Job: the handle of a small pair of dividers. The user rolls it between finger and thumb to swing a circle, and pushes along it with 20 N, at worst 40 N.

It stands on the crown of a curved steel spring strip, square to it. The strip is 0.9 mm thick and has a 3.2 mm hole there, in the middle of a flat that is 5.7 mm long along the strip. Take the strip's outer face as the datum. Outside it, the tool's tray leaves 25 mm of length. Inside it, 9 mm is free before the moving legs. The strip flexes at every stroke, so the handle must clamp it firmly on both faces and be fitted with ordinary hand tools.

Oily fingers, indoor use. Quantity: 20,000 a year.

The push is small: 40 N on the 4 mm collar, around the 3.2 mm hole, is about 9 MPa. Grip and clamping settle the shape, so soft C10C is enough. At 20,000 a year it pays to head the blank and roll both thread and knurl, then blacken the piece.

A 4 mm collar forms the shoulder and sits well inside the 5.7 mm flat. An M3 spigot, 5 mm long, passes through the 3.2 mm hole. The strip takes 0.9 mm and a standard M3 nut 2.4 mm, which leaves 1.7 mm to spare and stays well clear of the legs.

The grip is 13.5 mm long overall. A diamond knurl, 0.2 mm deep in 13 rows of 14, gives hold to oily fingers, between the plain collar and the plain top. The top is rounded to 1.8 mm, since the hand presses there.

CAD program (CadQuery, mm):

```python
"""Stem."""

import cadquery as cq

STEM_D, STEM_LENGTH, STEM_ROUND = 4.4, 13.5, 1.8
COLLAR_D, COLLAR_LENGTH, COLLAR_BLEND = 4, 1, 0.5
SPIGOT_D = 3
SPIGOT_LENGTH = 5
KNURL_DEPTH, DIAMOND_W, DIAMOND_H = 0.2, 0.8, 1.2
STEM_ROWS = 13
STEM_TEETH = 14
TIP_CHAMFER = 0.4
GRIP_FROM, GRIP_TO = COLLAR_LENGTH + COLLAR_BLEND, STEM_LENGTH - STEM_ROUND

step = (GRIP_TO - GRIP_FROM) / (STEM_ROWS + 1)

# A pyramid with its mouth on the stem's surface and its tip inside
mouth = [
    cq.Vector(STEM_D / 2, DIAMOND_W / 2, 0),
    cq.Vector(STEM_D / 2, 0, DIAMOND_H / 2),
    cq.Vector(STEM_D / 2, -DIAMOND_W / 2, 0),
    cq.Vector(STEM_D / 2, 0, -DIAMOND_H / 2),
]
tip = cq.Vector(STEM_D / 2 - KNURL_DEPTH, 0, 0)
outlines = [mouth] + [[mouth[i], mouth[(i + 1) % 4], tip] for i in range(4)]
faces = [cq.Face.makeFromWires(cq.Wire.makePolygon(points, close=True)) for points in outlines]
diamond = cq.Solid.makeSolid(cq.Shell.makeShell(faces))

# Every other row is turned by half a tooth
knurl = cq.Workplane("XY").newObject([
    diamond.moved(cq.Location(
        cq.Vector(0, 0, GRIP_FROM + k * step),
        cq.Vector(0, 0, 1),
        k * 180 / STEM_TEETH + n * 360 / STEM_TEETH,
    ))
    for k in range(1, STEM_ROWS + 1)
    for n in range(STEM_TEETH)
])

stem = (
    cq.Workplane("XZ")
    .moveTo(0, -SPIGOT_LENGTH)
    .lineTo(SPIGOT_D / 2 - TIP_CHAMFER, -SPIGOT_LENGTH)
    .lineTo(SPIGOT_D / 2, -SPIGOT_LENGTH + TIP_CHAMFER)
    .lineTo(SPIGOT_D / 2, 0)
    .lineTo(COLLAR_D / 2, 0)
    .lineTo(COLLAR_D / 2, COLLAR_LENGTH)
    .lineTo(STEM_D / 2, GRIP_FROM)
    .lineTo(STEM_D / 2, GRIP_TO)
    .tangentArcPoint((STEM_D / 2 - STEM_ROUND, STEM_LENGTH), relative=False)
    .lineTo(0, STEM_LENGTH)
    .close()
    .revolve(360, (0, 0, 0), (0, 1, 0))
    .cut(knurl)
)

result = stem
```
